An electronics tray hangs under a hoverbike's saddle. We want a cover that closes it and ties it to the frame, and the tray has to come off without loosening the saddle.

Coordinates are the craft's, x aft and y to the side. Above the cover are two beams, 25 mm wide at y = ±50, with M5 saddle bolts coming down through them at x = −60 and 55. Below is the tray: 240 by 170 mm, centred on x = 30, y = 0, with M4 fixing holes at x = −65 and 125, y = ±93. A cross member at the same level begins at x = 160.5. The loaded tray weighs about 1 kg. Two covers a year.

Two separate sets of fixings solve the service problem. The saddle bolts clamp the cover under the beams through four 5.5 mm holes, and it stays there. The tray has its own four screws from below, into clinch nuts pressed into 5.4 mm holes. The nuts sit at y = ±93, clear of the beams, whose outer faces are at 62.5.

A flat plate is enough for 1 kg, so it is laser-cut from 2 mm 5052-H32 with no bends. It is as long as the tray, 240 mm, and ends 10.5 mm before the cross member. It is wider than the tray, 204 mm, to reach 9 mm past the outer screws. Corners are rounded to 3 mm.

CAD program (CadQuery, mm):

```python
"""Tray lid."""

import cadquery as cq

BEAM_Y = 50  # saddle beams
SIDES = (-1, 1)
SHEET = 2
PANEL_CORNER = 3
M5_HOLE = 5.5
CLINCH_HOLE = {3: 4.2, 4: 5.4}
SADDLE_BOLT_X = (-60, 55)
TRAY_X = 30
TRAY = (240, 170, 78)
TRAY_EAR = (95, 93, 4)

SADDLE_BOLTS = [(x, side * BEAM_Y) for x in SADDLE_BOLT_X for side in SIDES]
TRAY_SCREWS = [(TRAY_X + k * TRAY_EAR[0], side * TRAY_EAR[1]) for k in SIDES for side in SIDES]

half = TRAY_EAR[1] + 9

result = (
    cq.Workplane("XY")
    .center(TRAY_X, 0)
    .rect(TRAY[0], 2 * half)
    .extrude(SHEET)
    .edges("|Z")
    .fillet(PANEL_CORNER)
    .copyWorkplane(cq.Workplane("XY", origin=(0, 0, SHEET)))
    .pushPoints(SADDLE_BOLTS)
    .hole(M5_HOLE)
    .copyWorkplane(cq.Workplane("XY", origin=(0, 0, SHEET)))
    .pushPoints(TRAY_SCREWS)
    .hole(CLINCH_HOLE[4])
)
```
